The lower end of a stainless pipe passes through a rubber-lined eye, and a flexible air tube is connected to it behind the eye. This part finishes the pipe's end.

- Pipe: stainless, 25 mm outside, 21 inside. The joint must hold 7.5 bar and stay tight under vibration.
- The pipe, with this part on it, is pushed through the eye's rubber, which has a 24.2 mm bore. The hole behind the rubber is 28 mm.
- Afterwards a standard 25 mm shaft circlip (1.2 mm thick) must keep it from being drawn back out, with 135 N if someone lifts the machine by its pipework.
- Tube fitting: G1/8 male, 6 mm of thread, screwed into the end face on the pipe's axis.
- Damp air. Twenty a year.

A plug brazed into the pipe gives the thread on its axis, which the open pipe can't, and solid metal for the circlip's groove. It is turned from 304, like the pipe, so damp finds no second metal in the joint apart from the braze.

The spigot is 20.75 mm across and 9 long. In the 21 mm bore that leaves 0.125 mm all round, a gap that silver braze fills by itself.

The head is 25 mm across, the pipe's own size, and 6 mm long. Flush with the pipe and chamfered 0.5 mm, it slides through the rubber without tearing it.

The circlip's groove is 23.9 across and 1.3 wide, to the standard. The 1.7 mm of metal outside it has a shear area of about 130 mm², so 135 N means 1 MPa. The G1/8 thread is 8 mm deep for the fitting's 6, and its hole goes right through for the air.

The part in CadQuery (millimetres):

```python
"""Pipe anchor. Brazed into the pipe's lower end, it takes the air tube's fitting, so that no seal depends on where the pipe sits in its eye; a circlip keeps it there"""

import cadquery as cq

PIPE_D = 25
PIPE_WALL = 2
ANCHOR_L, ANCHOR_NOSE, ANCHOR_CLIP, CLIP_LAND = 15, 6, (23.9, 1.3, 1.2), 1.7  # DIN 471: groove diameter, groove width, ring thickness
G18 = (9.73, 0.907)

SPIGOT_D = PIPE_D - 2 * PIPE_WALL - 0.25
ANCHOR_THREAD = 8

anchor = (
    cq.Workplane("XY")
    .circle(PIPE_D / 2)
    .extrude(ANCHOR_NOSE)
    .faces("<Z")
    .edges()
    .chamfer(0.5)
    .faces(">Z")
    .workplane()
    .circle(SPIGOT_D / 2)
    .extrude(ANCHOR_L - ANCHOR_NOSE)
    .faces(">Z")
    .edges()
    .chamfer(0.5)
)

groove = (
    cq.Workplane("XY", origin=(0, 0, CLIP_LAND))
    .circle((PIPE_D + 1) / 2)
    .circle(ANCHOR_CLIP[0] / 2)
    .extrude(ANCHOR_CLIP[1])
)

# G1/8
thread = cq.Workplane("XY").circle(G18[0] / 2).extrude(ANCHOR_THREAD)
bore = cq.Workplane("XY").circle(round(G18[0] - G18[1], 1) / 2).extrude(ANCHOR_L + 1)

result = anchor.cut(groove).cut(thread).cut(bore)
```
